Job: the soft strip round the front of a robot vacuum's bumper, the first thing to touch a chair leg or skirting board. It must not mark furniture, and it must keep the sensor window above it from being struck.

The robot weighs 2.7 kg and drives at 0.28 m/s, so a head-on hit carries about 0.1 J, many times a day for years, often in sunlight.

Interfaces, by radius from the robot's upright axis and height from the floor:
- Groove in the bumper: floor at radius 161.5 mm, from 27.5 to 35 mm high, 82° to either side of straight ahead. The strip sits in it.
- Bumper's skin beside the groove: radius 162.1.
- Sensor window: radius 163.5, from 37.5 mm upward, 88.7° to either side of straight ahead.

One per robot, 150,000 a year.

The strip has to stay soft through years of knocks and sunlight, which suits EPDM. It is compression moulded to its final curve and bonded in. A straight strip bent into the groove would keep trying to straighten and peel at its ends.

It fills the groove's 7.5 mm of height and runs through an arc of 172°. At 3.5 mm thick its outside lies at radius 165, which is 1.5 mm ahead of the window and 2.9 ahead of the bumper's skin. A flat wall ahead therefore meets rubber first. A wall that the robot runs along must meet rubber first too. A strip that ended at 82° would reach 163.4 mm sideways, the window 163.5, and the window could touch that wall. The strip therefore runs to 86° on either side and reaches 164.3 mm, 0.8 beyond the window. The bumper's designer is asked to lengthen the groove to suit, from 82° to 86° on either side, which is 11.3 mm more at each end.

Both outer edges are rounded to 1 mm, so they do not catch on furniture as the robot slides along it. If the strip's two ends were cut square, their sharp upright edges would stand 2.9 mm proud of the skin, where a chair leg can catch them as the robot backs or turns. Each end therefore curves down to the groove in a quarter circle of 3.4 mm radius, and the 1 mm rounding runs on round it. The mould parts at mid-height, and the outer and inner faces lean 0.6° away from there.

CAD program (CadQuery, mm):

```python
"""Bumper rubber."""

import math
import cadquery as cq

DRAFT = 0.6
RUBBER_R, RUBBER_Z, RUBBER_TOP, RUBBER_T, RUBBER_SPAN = 165, 27.5, 35, 3.5, 86
END_R = 3.4  # each end curves down to the groove, with 0.1 left under it for the glue


def slope(height, angle=DRAFT):
    return height * math.tan(math.radians(angle))


def outline(points, r):
    """A closed section with its two outer corners, next to the outermost point, rounded."""
    return cq.Sketch().polygon(points + points[:1]).vertices(">>X[-2]").fillet(r).reset()


def band_section(r, thick, z0, z1):
    """The section of a band round the bumper, drafted both ways from its middle."""
    mid, lean = (z0 + z1) / 2, slope((z1 - z0) / 2)
    return [(r - thick + lean, z0), (r - lean, z0), (r, mid), (r - lean, z1), (r - thick + lean, z1), (r - thick, mid)]


centre = RUBBER_R - END_R
curve_from = RUBBER_SPAN - math.degrees(math.atan(END_R / centre))  # the angle at which the ends begin to curve

section = band_section(RUBBER_R, RUBBER_T, RUBBER_Z, RUBBER_TOP)
rubber = (
    cq.Workplane("XZ")
    .placeSketch(outline(section, 1))
    .revolve(2 * curve_from, (0, 0), (0, 1))
    .rotate((0, 0, 0), (0, 0, 1), 180 - curve_from)
)

end = outline([(centre, RUBBER_Z)] + section[1:4] + [(centre, RUBBER_TOP)], 1)
for side in (-1, 1):  # the same section, turned about an upright axis at the groove's floor
    rubber = rubber.union(
        cq.Workplane("XZ")
        .placeSketch(end)
        .revolve(90, (centre, 0), (centre, -side))
        .rotate((0, 0, 0), (0, 0, 1), 180 - side * curve_from)
    )

result = rubber
```
